At the joint of a telescopic leg, a plastic guide bush stands on the end of the outer tube and has to be held there. That is this piece's job. Users take it off by hand, with muddy fingers, to clean the leg.

Datum: the outer tube's upper end. Below it the tube is 25 mm across with an M25 x 1 thread, 20 mm long. Above it stands the bush, 23.8 mm across and 10 mm tall. The inner tube, 20 mm, slides through both and must not be scratched. With the leg pulled out to its stop, the bush is pushed upwards with 50 N. With the leg shut, a rubber grip of 28 mm diameter comes down on the piece. Rain and grit; 4,500 a year.

One turned ring does it: a lip over the bush and a thread below. I make it from 6061-T6 bar and anodise it, which matches the tube and stands the rain.

The lip is 2 mm thick with a 21 mm hole. That clears the inner tube by 0.5 mm all round and still covers more than 1 mm of the bush's rim, ample for 50 N. Under it a 24 mm seat, 10 mm deep, centres the bush. The M25 x 1 thread fills the remaining 18 mm, with a relief of 25.4 mm at its inner end so that the tool can run out and the tube can reach the bush.

Outside it is 32 mm across and 30 mm long, knurled for muddy fingers. This leaves 3.3 mm of wall at the relief, and the 28 mm grip lands on a full face. The outer edges have 2 mm chamfers.

The part in CadQuery (millimetres):

```python
"""Collar. Its top face lies at z = 0, and the outer tube's upper end, the brief's datum, at z = -12."""

import cadquery as cq

fine_pitch = 1
relief_w = 2.5
outer_d = 25
collar_d, collar_len, collar_edge = 32, 30, 2
lip_t, lip_hole, collar_relief = 2, 21, 25.4
bush_len = 10
bush_seat = outer_d - fine_pitch

# M25 x 1 inside; knurled outside and drawn plain
relief = (
    cq.Workplane("XY", origin=(0, 0, -lip_t - bush_len))
    .circle(collar_relief / 2)
    .extrude(relief_w / 2, both=True)
)
collar = (
    cq.Workplane("XY")
    .circle(collar_d / 2)
    .extrude(-collar_len)
    .edges("%CIRCLE")
    .chamfer(collar_edge)
    .faces(">Z")
    .workplane()
    .hole(lip_hole)
    .faces("<Z")
    .workplane()
    .cboreHole(bush_seat, outer_d, collar_len - lip_t - bush_len, collar_len - lip_t)
    .cut(relief)
)

result = collar
```
